Under each axle module of an outdoor robot, a floor must carry two motor inverters, take their heat and keep out stones. Measured from the axle line toward the bumper (x) and from the middle (y), the module's side plates are threaded M6 at x −260, −30 and 190, y ±290, and its cross plates at x −304 and 234, y ±150; their outer faces enclose 550 × 600 mm, from x −310 to 240. The inverters are 180 × 130 mm, weigh 2.2 kg each, cool through their bases and stand centred at x 30, y ±200, each on two M6 feet 12 mm inside its edges, at the corners toward −x, −y and toward +x, +y. Rain falls in from above, and bumps reach 3 g. The yearly need is 120.

At 3 g an inverter presses with only 65 N, so cooling matters more than strength. A flat 4 mm sheet of 5052-H32 carries heat away from both bases and gives it off from an underside of about 0.33 m² in the open air.

The sheet is laser-cut to 554 × 600 mm. It is flush with the side plates and stands 2 mm past each cross plate's outer face, so the joint is covered even with some play in the screws. Ten 6.6 mm holes hold it to the module and four hold the inverters, two for each, all screwed from below.

Three 60 × 10 mm slots on the centre line drain the rain. They lie clear of the inverters, whose inner edges are 135 mm from the middle. The long cut edges are brushed by hand before anodising.

The model, in CadQuery:

```python
"""Floor plate."""

import cadquery as cq

MODULE_W = 600
PLATE_T = 20
CROSS_T = 12
MODULE_Y = MODULE_W / 2
MODULE_OUT = 240
BULKHEAD_X = -310
END_X = MODULE_OUT - CROSS_T
FLOOR_T, FLOOR_SCREWS, FLOOR_END_SCREWS = 4, (-260, -30, 190), (-150, 150)
INVERTER = (30, 200, 180, 130, 62)
BOTH = (-1, 1)
CLEAR = {3: 3.4, 4: 4.5, 5: 5.5, 6: 6.6, 8: 9, 10: 11}


def feet(unit):
    """Where a box is screwed down, from its middle."""
    return [(s * (unit[2] / 2 - 12), s * (unit[3] / 2 - 12)) for s in BOTH]


FLOOR_BOLTS = [*[(x, s * (MODULE_Y - PLATE_T / 2)) for x in FLOOR_SCREWS for s in BOTH], *[(x + CROSS_T / 2, y) for x in (BULKHEAD_X, END_X) for y in FLOOR_END_SCREWS]]
INVERTER_BOLTS = [(INVERTER[0] + x, s * INVERTER[1] + y) for s in BOTH for x, y in feet(INVERTER)]

result = (
    cq.Workplane("XY")
    .center((BULKHEAD_X + MODULE_OUT) / 2, 0)
    .box(MODULE_OUT - BULKHEAD_X + 4, MODULE_W, FLOOR_T, centered=(True, True, False))
    .edges("|Z")
    .fillet(4)
    .faces(">Z")
    .workplane(origin=(0, 0, 0))
    .pushPoints(FLOOR_BOLTS + INVERTER_BOLTS)
    .hole(CLEAR[6])
    .pushPoints([(x, 0) for x in FLOOR_SCREWS])
    .slot2D(60, 10, 90)  # drains
    .cutThruAll()
)
```
